This is the lower half of a 62 g indoor toy quadcopter's airframe, 100,000 a year. Measured from the floor midway between the rotors, X forward, it holds four upright motors (8 mm cans, bases at 4.2 mm, each over a foot with a 2.4 mm stem) at X and Y ±34, and meets an upper shell at 17.5 mm, screwed 10 mm inboard of each motor. Two 2.2 mm guard spokes reach each motor, 60° either side of its outward diagonal. A circuit board lies at 19.6 mm, with screws at (0, ±10.6) and 1.7 mm holes at (16.5, -4.8) and (-16.5, 4.8). A battery slides in below, its top at 15.4 mm; its bay hangs from screws at (2, ±16.6) and (26, 0), seated at 13.3 mm. A plug 9.7 × 5.8 mm on soldered leads must pass down through the floor. Each motor loses 0.9 W and has two 0.6 mm leads. Fitting a propeller pushes down with about 60 N.

Most of this piece is places for other pieces, so I mould it in ABS, which holds tapping screws, with 1 mm walls. Each motor stands in a cup that reaches almost to the floor, so the propeller's fitting force goes straight down to the bench. Four crush ribs leave 7.9 mm for the 8 mm can and keep it upright without glue. Two windows in each cup let the rotor's wash cool it.

Troughs in the arms take the leads past the screw boss and between two pairs of tongues, which also locate the upper shell. Slots beside each cup hold the guard's spokes. The floor's underside is at 15.5 mm, just over the battery, with a ramp at its rear edge to lead the battery in. The plug goes through the wide part of a hatch and moves forward, and its leads stay in the narrow part. Pips under the arms, one or two, mark each motor's hand.

The part in build123d (millimetres):

```python
"""Chassis. Lower half of the airframe: motor cups, wire troughs and the floor that carries board and bay."""

import math
from build123d import *

WALL = 1.0
DRAFT, PIN_DRAFT, RIB_DRAFT = 1.0, 0.7, 0.55
SHUT_OFF = 4  # lean of the edges along which the halves of a mould shut on each other
UP = (Align.CENTER, Align.CENTER, Align.MIN)
DOWN = (Align.CENTER, Align.CENTER, Align.MAX)
ROTOR = 34
REACH = math.hypot(ROTOR, ROTOR)
ROTORS = [("front left", 1, 1, -1, 7), ("rear left", -1, 1, 1, 6), ("rear right", -1, -1, -1, 100), ("front right", 1, -1, 1, 82)]
FOOT_H = 1.5
MOTOR_SEAT = 4.2
BELLY = 15.5
SEAM = 17.5
PILOT = 1.1
BOSS = 3.2
PEG = 1.4
MOTOR_D = 8
LEAD_D = 0.6
PIPS = {-1: 1, 1: 2}  # by hand: each blade has as many pips underneath as the arm on which it belongs
PIP_D = 0.9
PIP_H = 0.25
PIP_PITCH = 2
ARM_PIP = -14.5
ARM = [(-35, 3.3), (-27, 2.8), (-17, 2.9), (-2, 4.75)]
POD_D = 10.4
CUP_BORE, CUP_GRIP, GRIP_L, RIB_L, RIB_W = MOTOR_D + 0.1, MOTOR_D - 0.1, 2.8, 12, 1.1  # crush ribs hold the can upright and keep it from turning
RIB_ANGLES, RIB_LEAD_IN = (50, 158, -158, -50), 2
VENT_ANGLE, VENT_W, VENT_TOP = 114, 4.6, 14.3  # two windows of each cup let the rotor wash reach the can
WIRE_SLOT, WIRE_SLOT_END = 2.2, MOTOR_D / 2 + 1.4
ARM_SCREW = -10
ARM_BOSS = SEAM + 1
ARM_BOSS_LOW = BELLY - 1.4
CLIPS, CLIP_L, CLIP_H = (-17.5, -24), 2, 1.3  # tongues that locate the upper half and nip the leads between them
EAR_R = 7.7
EAR_W = 4.6
EAR_ANGLE = 60
FOOT_STEM = 2.4
PAD_H, PAD_START, SPOKE_W = 4.6, POD_D / 2 + 0.2, 2.2
WAIST_R, BODY_FRONT, BODY_REAR, BODY_SIDE = 30.2, 28.5, -23, 19.5
BELLY_VENT, BELLY_VENTS_X, BELLY_RIB = (9.6, 3.4), -4, 1.6  # six slots lighten the floor; the battery, 0.1 below, all but shuts them in flight
BOARD_Z = 19.6
BOARD_SCREWS = [(0, 10.6), (0, -10.6)]  # through the upper shell and the board into the floor
BOARD_PEGS = [(16.5, -4.8), (-16.5, 4.8)]
BOARD_RESTS = [(x, -y) for x, y in BOARD_PEGS]
PACK_FRONT = 18
PACK_W = 24.8
CELL_BOARD_Z = 11.2
SOCKET_W = 5.8
SOCKET_H = 3.6
SOCKET_X = (10, 16.6)
SHROUD_L = 4.2
PLUG_H = 3.3
POLE_Z = CELL_BOARD_Z - SOCKET_H / 2
BAY_TOP = 13.3
BELLY_RAMP = (1.6, 0.9)
BAY_SCREWS = [(2, 16.6), (2, -16.6), (26, 0)]
PLUG_X = PACK_FRONT + 0.1
PLUG_L = 4.2
PLUG_TOP = POLE_Z + PLUG_H / 2
PLUG_SLIP = 3.4


def mirrored(half):
    """A closed outline from the corners of its +Y half."""
    return [*half, *((x, -y) for x, y in reversed(half))]


def slope(angle):
    return math.tan(math.radians(angle))


def drafted(plan, height, angle=DRAFT):
    """A plan drawn up (or down, for a negative height), its sides leaning in."""
    base = Plane((0, 0, plan.bounding_box().center().Z), z_dir=(0, 0, height))
    with BuildPart() as block:
        extrude(plan, abs(height), dir=base.z_dir)
        draft([f for f in block.faces() if abs(f.normal_at().Z) < 0.5], base, angle)
    return block.part


def post(d, root, tip, angle=PIN_DRAFT):
    """A boss, peg or cored hole with draft, from the height of its root to that of its tip, where it is d across."""
    length = abs(tip - root)
    return Solid.make_cone(d / 2 + length * slope(angle), d / 2, length, Plane((0, 0, root), z_dir=(0, 0, tip - root)))


def peg(root, tip):
    """A locating peg with a lead-in; its hole has 0.3 of play."""
    with BuildPart() as pin:
        add(post(PEG, root, tip))
        chamfer(pin.edges().filter_by(GeomType.CIRCLE).sort_by(SortBy.RADIUS)[0], 0.3)
    return pin.part


def web(corners, y, width):
    """A drafted rib along X at y; corners: its side view, of which the first lies at its root, where it has this width."""
    root, tip = corners[0][1], max((z for _, z in corners), key=lambda z: abs(z - corners[0][1]))
    with BuildPart() as rib:
        with BuildSketch(Plane.XZ.offset(-y)):
            Polygon(*corners, align=None)
        extrude(amount=width, both=True)
        with BuildSketch(Plane.XY.offset(root), mode=Mode.PRIVATE) as plan:
            with Locations((0, y)):
                Rectangle(200, width)
        add(drafted(plan.sketch, tip - root, PIN_DRAFT), mode=Mode.INTERSECT)
    return rib.part


def ramp(x, z, length, height):
    """The wedge that a lead-in takes off an edge which runs along Y at x, z; length and height point into the piece."""
    with BuildPart() as wedge:
        with BuildSketch(Plane.XZ):
            Polygon((x + 2 * length, z - height), (x - length, z + 2 * height), (x - length, z - height), align=None)
        extrude(amount=PACK_W, both=True)
    return wedge.part


def body_plan(z, inset=0):
    """The star-shaped body that the guard's rings, one round each rotor, leave free."""
    with BuildSketch() as plan:
        with Locations(((BODY_FRONT + BODY_REAR) / 2, 0)):
            Rectangle(BODY_FRONT - BODY_REAR - 2 * inset, 2 * (BODY_SIDE - inset))
        with GridLocations(2 * ROTOR, 2 * ROTOR, 2, 2):
            Circle(WAIST_R + inset, mode=Mode.SUBTRACT)
        fillet(plan.vertices(), 1.8 - inset)
    return plan.sketch.moved(Location((0, 0, z)))


def arm_plan(z, inset=0):
    with BuildSketch() as plan:
        Polygon(*mirrored([(x - inset * (x == ARM[0][0]), y - inset) for x, y in ARM])[::-1], align=None)
        fillet([v for v in plan.vertices() if ARM[0][0] + 1 < v.X < ARM[-1][0] - 1], 20)
    return plan.sketch.moved(Location((0, 0, z)))


def keyhole(z, d, width, end):
    """A round seat with a slot for the leads on the arm's side."""
    with BuildSketch() as plan:
        Circle(d / 2)
        with Locations((-end / 2, 0)):
            RectangleRounded(end, width, width * 0.35)
    return plan.sketch.moved(Location((0, 0, z)))


def cup_plan(z):
    """A drop: round about the can, drawn out over the leads."""
    big, small = POD_D / 2, WIRE_SLOT / 2 + 1.2
    apart = WIRE_SLOT_END + 1.2 - small
    c = (big - small) / apart
    s = math.sqrt(1 - c * c)
    with BuildSketch() as plan:
        with BuildLine():
            front = ThreePointArc((-big * c, -big * s), (big, 0), (-big * c, big * s))
            back = ThreePointArc((-apart - small * c, small * s), (-apart - small, 0), (-apart - small * c, -small * s))
            Line(front @ 1, back @ 0)
            Line(back @ 1, front @ 0)
        make_face()
    return plan.sketch.moved(Location((0, 0, z)))


def ear_plan(z, width):
    with BuildSketch() as plan:
        with Locations((-2, 0)):
            SlotCenterToCenter(4, width)
    return plan.sketch.moved(Location((0, 0, z)))


def at_rotors():
    return PolarLocations(REACH, 4, 45)


def at_ears():
    return PolarLocations(EAR_R, 2, -EAR_ANGLE, 4 * EAR_ANGLE)


def at_arm(x, y):
    return Location((x * ROTOR, y * ROTOR, 0), math.degrees(math.atan2(y, x)))


def cup_vents():
    """Two windows that rise from the foot of a cup, their sides leaning in."""
    with BuildSketch(Plane.XY.offset(FOOT_H)) as plan:
        with Locations((POD_D / 2, 0)):
            RectangleRounded(POD_D - MOTOR_D + 3.6, VENT_W + 0.6, 1)
    vent = drafted(plan.sketch, VENT_TOP - FOOT_H, 3)
    with BuildPart() as vents:
        with PolarLocations(0, 2, -VENT_ANGLE, 4 * VENT_ANGLE):
            add(vent)
    return vents.part


def spoke_seats():
    """The slots of two saddles, in which the ends of the spokes can neither turn nor drop."""
    with BuildSketch(Plane.XY.offset(SEAM)) as plan:
        with Locations((PAD_START - 0.15 - EAR_R, 0)):
            Rectangle(4, SPOKE_W + 0.16, align=(Align.MIN, Align.CENTER))
    with BuildSketch(Plane.XY.offset(SEAM)) as end:  # blunts the cheeks
        with Locations((0.5, 0)):
            Rectangle(3, EAR_W + 1.2, align=(Align.MIN, Align.CENTER))
    seat = drafted(plan.sketch, -PAD_H, RIB_DRAFT) + drafted(end.sketch, -PAD_H, SHUT_OFF)
    with BuildPart() as seats:
        with at_ears():
            add(seat)
    return seats.part


def plug_hatch():
    """The battery plug goes through its wide part, and the leads stay in the narrow one."""
    front, length = PLUG_X + PLUG_L, PLUG_X + PLUG_L - SOCKET_X[1] + SHROUD_L
    with BuildSketch(Plane.XY.offset(BELLY)) as hatch:
        with Locations((front - PLUG_SLIP + 0.3, 0)):
            RectangleRounded(length + 0.6, SOCKET_W + 0.6, 0.5, align=(Align.MAX, Align.CENTER))
        with Locations((front + 0.3, 0)):
            RectangleRounded(length, SOCKET_W - 1.4, 0.5, align=(Align.MAX, Align.CENTER))
    return hatch.sketch


floor = BELLY + WALL
with BuildPart() as arm:
    add(drafted(arm_plan(SEAM), BELLY - SEAM, 4))
    fillet([e for e in arm.faces().sort_by(Axis.Z)[0].edges() if abs(e.center().Y) > 1], 0.9)
    saddle = drafted(ear_plan(SEAM, EAR_W), -PAD_H - WALL, PIN_DRAFT)
    with at_ears():
        add(saddle)
    with Locations((ARM_SCREW, 0)):
        add(post(BOSS, BELLY, ARM_BOSS_LOW))
    with BuildPart() as cup:
        add(drafted(cup_plan(SEAM), FOOT_H - SEAM, PIN_DRAFT))
        fillet(cup.edges().group_by(Axis.Z)[0], 1)
with BuildSketch(Plane.XY.offset(MOTOR_SEAT)) as rib:
    Rectangle(1.4, RIB_W, align=(Align.MIN, Align.CENTER))
with BuildPart() as trough:
    add(drafted(arm_plan(SEAM, WALL), floor - SEAM, 4))
    add(post(POD_D - 0.15, BELLY, SEAM, 2), mode=Mode.SUBTRACT)
    with Locations((0, 0, SEAM)):
        Cone(CUP_BORE / 2, CUP_BORE / 2 + 0.5, 0.5, align=DOWN)
    with Locations((1 - WIRE_SLOT_END, 0, floor)):
        Cone(1, 1.7, 0.7, align=DOWN)  # eases the edge over which the leads bend
        Cone(1.7, 1.75, SEAM - floor, align=UP)
    add(post(CUP_BORE, SEAM, MOTOR_SEAT, RIB_DRAFT))  # seat of the 8 mm can
    for angle in RIB_ANGLES:
        with PolarLocations(CUP_GRIP / 2 - 0.5, 1, angle):
            add(drafted(rib.sketch, RIB_L, PIN_DRAFT), mode=Mode.SUBTRACT)
    with Locations((0, 0, MOTOR_SEAT)):
        Cylinder(CUP_GRIP / 2, GRIP_L, align=UP)
    add(post(CUP_GRIP, MOTOR_SEAT + RIB_L, MOTOR_SEAT + GRIP_L, RIB_DRAFT))
    with Locations((0, 0, MOTOR_SEAT + RIB_L)):
        Cone(MOTOR_D / 2, CUP_BORE / 2 + 0.14, RIB_LEAD_IN, align=DOWN)  # lead-in of the ribs
    add(drafted(keyhole(SEAM, MOTOR_D - 0.6, WIRE_SLOT + 0.3, WIRE_SLOT_END + 0.15), FOOT_H + WALL - SEAM, PIN_DRAFT))
    with Locations((0, 0, FOOT_H)):
        Cylinder(FOOT_STEM / 2, WALL, align=UP)
    add(cup_vents())
    add(spoke_seats())
with BuildPart() as fences:  # the leads are laid beside the boss and pushed between the tongues
    with Locations((ARM_SCREW, 0)):
        add(post(BOSS - 0.1, floor, ARM_BOSS))
    for x in CLIPS:
        with BuildSketch(Plane.XY.offset(floor), mode=Mode.PRIVATE) as pair:
            with Locations((x, 0)):
                Rectangle(CLIP_L, ARM[2][1] * 2 - WALL)
                Rectangle(CLIP_L, 2 * LEAD_D, mode=Mode.SUBTRACT)
        for tongue in pair.sketch.faces():
            add(drafted(tongue, SEAM + CLIP_H - floor))
    with BuildPart(mode=Mode.SUBTRACT):
        with Locations((sum(CLIPS) / 2, 0, SEAM)):
            Box(CLIPS[0] - CLIPS[1] + 2 * CLIP_L, POD_D, CLIP_H, align=UP)
        add(drafted(arm_plan(SEAM, WALL + 0.06), CLIP_H, 10), mode=Mode.SUBTRACT)
with BuildPart() as well:
    add(drafted(body_plan(SEAM, WALL), floor - SEAM, 4))
    add(ramp(BODY_REAR + 0.5, BELLY + 0.85, *BELLY_RAMP), mode=Mode.SUBTRACT)
with BuildPart() as chassis:
    add(drafted(body_plan(SEAM), BELLY - SEAM, 4))
    add(ramp(BODY_REAR, BELLY, *BELLY_RAMP), mode=Mode.SUBTRACT)
    with at_rotors():
        add(arm.part)
    add(well.part, mode=Mode.SUBTRACT)
    with at_rotors():
        add(trough.part, mode=Mode.SUBTRACT)
        add(fences.part)
        with Locations((ARM_SCREW, 0)):
            add(post(PILOT - 0.05, ARM_BOSS, ARM_BOSS_LOW, RIB_DRAFT), mode=Mode.SUBTRACT)
    for _, x, y, hand, _ in ROTORS:
        with Locations(at_arm(x, y)), Locations(*((ARM_PIP - k * PIP_PITCH, 0) for k in range(PIPS[hand]))):
            add(post(PIP_D, BELLY, BELLY - PIP_H, 20))
    with Locations(*BOARD_SCREWS):
        add(post(BOSS, floor, BOARD_Z))
    with Locations(*BOARD_PEGS, *BOARD_RESTS):
        add(post(2.2, floor, BOARD_Z))
    with Locations(*BOARD_PEGS):
        add(peg(BOARD_Z, BOARD_Z + 1.4))
    with Locations(*BAY_SCREWS):
        add(post(BOSS, BELLY, BAY_TOP))
    for s in (1, -1):  # they hold the battery plug down
        start, end = PLUG_X + PLUG_L - PLUG_SLIP + 0.5, PLUG_X + PLUG_L
        add(web([(start, BELLY), (end, BELLY), (end - 0.1, PLUG_TOP), (start + 0.1, PLUG_TOP)], s * (SOCKET_W / 2 - 0.1), 1.1))
    with Locations(*BOARD_SCREWS):
        add(post(PILOT - 0.05, BOARD_Z, BELLY, RIB_DRAFT), mode=Mode.SUBTRACT)
    with Locations(*((x, y, BAY_TOP) for x, y in BAY_SCREWS)):
        Cylinder(PILOT / 2, floor - BAY_TOP, align=UP, mode=Mode.SUBTRACT)
    extrude(plug_hatch(), WALL, mode=Mode.SUBTRACT)
    with BuildSketch(Plane.XY.offset(BELLY)):
        with Locations((BELLY_VENTS_X, 0)), GridLocations(*(size + BELLY_RIB for size in BELLY_VENT), 2, 3):
            SlotOverall(*BELLY_VENT)
    extrude(amount=WALL, mode=Mode.SUBTRACT)

result = chassis.part
```
